A fitter needs a visible mark on a robot's lower arm to see where the shoulder stands at zero.

- The mark is fixed to a milled lug, 40 mm wide and 26 high.
- The lug has two M4 threads, 9 deep, 22 mm apart and 16 mm above its lower edge.
- The mark lies midway between the threads and faces the shoulder axis, which is below the lug.
- At the end of the forward swing, a cast web passes 5 mm in front of the lug's face. Everything fitted there, fasteners included, must clear it by at least 1 mm.
- The mark must stay readable after repainting and under weld spatter.
- 400 a year.

The passing web decides this piece: plate and screws together may stand at most 4 mm above the lug. A 3 mm plate under ordinary M4 cap heads would reach 7 mm and strike. So the two holes are countersunk to 9 mm, the heads lie flush, and 2 mm stays free.

The plate is 36 × 20 mm, inside the 40 × 26 lug. Its mark is a V notch in the lower edge, 5 mm wide and 5 deep, midway between the screws. A notch can still be seen and felt under paint, where a printed line would vanish.

Laser cutting makes outline, notch and holes in one pass from 3 mm 5052 aluminium; only the countersinks follow. They go 2 mm deep, so 1 mm of straight hole remains below them. The upper and lower corners are rounded to 2 mm.

CAD program (CadQuery, mm):

```python
"""Zero plate, drawn flat: its back on Z = 0, its upper edge toward +Y, the origin midway between the screws.

ZERO_LUG and ZERO_SCREWS are places on the upright arm instead, with X forward and Z up from the shoulder axis."""

import cadquery as cq

CAP_T = 3
ZERO_LUG = (22, 62, 122, 148)  # X and Z, from and to
ZERO_SCREWS = (31, 53)  # X

ZERO_MID = (ZERO_LUG[0] + ZERO_LUG[1]) / 2
ZERO_HOLES = [(x - ZERO_MID, 0) for x in ZERO_SCREWS]


def zero_flat():
    """The shoulder's zero mark: a tag with a notch."""
    return (
        cq.Workplane("XY")
        .polyline([(-18, -12), (-2.5, -12), (0, -7), (2.5, -12), (18, -12), (18, 8), (-18, 8)])
        .close()
        .extrude(CAP_T)
        .edges("|Z and (<X or >X)")
        .fillet(2)
    )


result = (
    zero_flat()
    .faces(">Z")
    .workplane(origin=(0, 0, CAP_T))
    .pushPoints(ZERO_HOLES)
    .cskHole(5, 9, 90)
)
```
